Two lamps on a server's backplane have to be seen at the front of a drive tray, and this part brings their light forward along the outside of a steel rail. From the rail's web, its mid-height and the back of the tray's plastic front, the lamps are 1.0 mm out, at centre and 4.5 mm below, 119.5 to 120.5 mm back; the front windows, 2.0 × 2.3 mm, are 0.95 mm out, 2.25 mm above and below centre, and end 20.2 to 20.6 mm ahead, with a wall between them whose rear is 18.6 mm ahead. The channel is 15 mm high inside, two lips 6 mm long, which rise from its lower flange to 0.5 mm above centre, hold the part from 1.9 mm out at 42 and 98 mm back, and 4.5 mm countersinks 4.6 mm above centre at 14.4, 28.9, 91.0 and 105.5 mm must stay free for a driver. The material must meet V-0, for 200,000 trays a year.

The light has about 140 mm to travel, so I use solid bars that guide it by total internal reflection. They are moulded in clear polycarbonate V0 with polished faces. Both bars are one piece, 1.7 mm thick and 2 mm high, with 0.1 mm to web and lip.

Behind the front, the bars run 2.25 mm lower than the windows. Their top edge is then 1.0 mm above centre, clear of the countersinks, whose lower edge is at 2.35 mm. They rise over 18 mm in two arcs of about 37 mm radius, gentle enough to keep most of the light in.

Posts 14.2 mm high tie the bars together at the two lips and leave 0.4 mm to each flange. A block just ahead of the front lip stops the part from sliding back, and a front tie behind the wall between the windows stops it going forward, each with 0.15 mm of play.

The rear ends stop at 119.0 mm, 0.5 to 1.5 mm from the lamps.

The part in CadQuery (millimetres):

```python
"""Light pipe. Two bars, from the rail's tip to the windows in the tray's plastic front, tied by posts that stand between the rail's flanges.

x = 0 is the bars' inner face, 0.1 out from the rail's web, and x points outward; y runs to the rear from the back of the plastic front, z up from the rail's mid-height.
INSIDE, PIPE_X, BLOCK_X0 and BLOCK_X1 count from the tray's middle, LIP_X from the web's inner face.
"""

import math

import cadquery as cq

HALF = 8.3  # half the height of the rail
INSIDE = 35.1  # half the room between the rails: SFF-8201 drive, 69.85 +- 0.25 wide
SHEET_T, SHEET_R = 0.8, 0.4
CORNER = SHEET_T + SHEET_R
FLAT = HALF - CORNER  # half the height of a rail's flat web
RAIL_END = 119.5
LIP_YS = (42, 98)
LIP_W = 6
LIP_X = 2.7
BLOCK_X0, BLOCK_X1, BLOCK_Y0, BLOCK_Y1 = 30.3, 39, -21.6, -20
CHANNEL_END = -18.6
PIPE_X, PIPE_T, PIPE_H, PIPE_PITCH, PIPE_PLAY = 36, 1.7, 2, 4.5, 0.15
PIPE_END, POST_Z = RAIL_END - 0.5, FLAT  # it ends short of the steel tip; its posts end where the channel's bends begin, which leaves room for the gate's scar
PIPE_DROP, RISE_FROM, RISE_TO, TIE_W = 2.25, 11, -7, 1.2  # it runs below the screw heads


def bar(z):
    """One bar, its window end at height z."""
    h = PIPE_H / 2
    low = z - PIPE_DROP
    turn_y, turn_z = (RISE_FROM + RISE_TO) / 2, z - PIPE_DROP / 2
    slope = 2 * math.atan2(PIPE_DROP, RISE_FROM - RISE_TO)  # steepest, at the turn
    dy, dz = h * math.sin(slope), h * math.cos(slope)
    return (
        cq.Workplane("YZ")
        .moveTo(PIPE_END, low + h)
        .lineTo(RISE_FROM, low + h)
        .tangentArcPoint((turn_y + dy, turn_z + dz), relative=False)
        .tangentArcPoint((RISE_TO, z + h), relative=False)
        .lineTo(BLOCK_Y0, z + h)
        .lineTo(BLOCK_Y0, z - h)
        .lineTo(RISE_TO, z - h)
        .tangentArcPoint((turn_y - dy, turn_z - dz), relative=False)
        .tangentArcPoint((RISE_FROM, low - h), relative=False)
        .lineTo(PIPE_END, low - h)
        .close()
        .extrude(PIPE_T)
    )


tie = (
    cq.Workplane("YZ")
    .center(CHANNEL_END + PIPE_PLAY + TIE_W / 2, 0)
    .rect(TIE_W, PIPE_PITCH)
    .extrude(PIPE_T)
)
posts = (
    cq.Workplane("YZ")
    .pushPoints([(y, 0) for y in LIP_YS])
    .rect(TIE_W, 2 * POST_Z)
    .extrude(PIPE_T)
)
# stop against the front lip
stop = (
    cq.Workplane("YZ")
    .center(LIP_YS[0] - LIP_W / 2 - PIPE_PLAY - TIE_W / 2, -PIPE_DROP)
    .rect(TIE_W, PIPE_PITCH - PIPE_H + 1)
    .extrude(INSIDE + LIP_X + SHEET_T - PIPE_X)
)

# slanted window ends
slant = (
    cq.Workplane("XY")
    .polyline(
        [
            (BLOCK_X0 - PIPE_X, BLOCK_Y0),
            (BLOCK_X1 - PIPE_X, BLOCK_Y0),
            (BLOCK_X1 - PIPE_X, BLOCK_Y1),
        ]
    )
    .close()
    .extrude(HALF, both=True)
)

result = (
    bar(PIPE_PITCH / 2)
    .union(tie)
    .union(bar(-PIPE_PITCH / 2))
    .union(posts)
    .union(stop)
    .cut(slant)
)
```
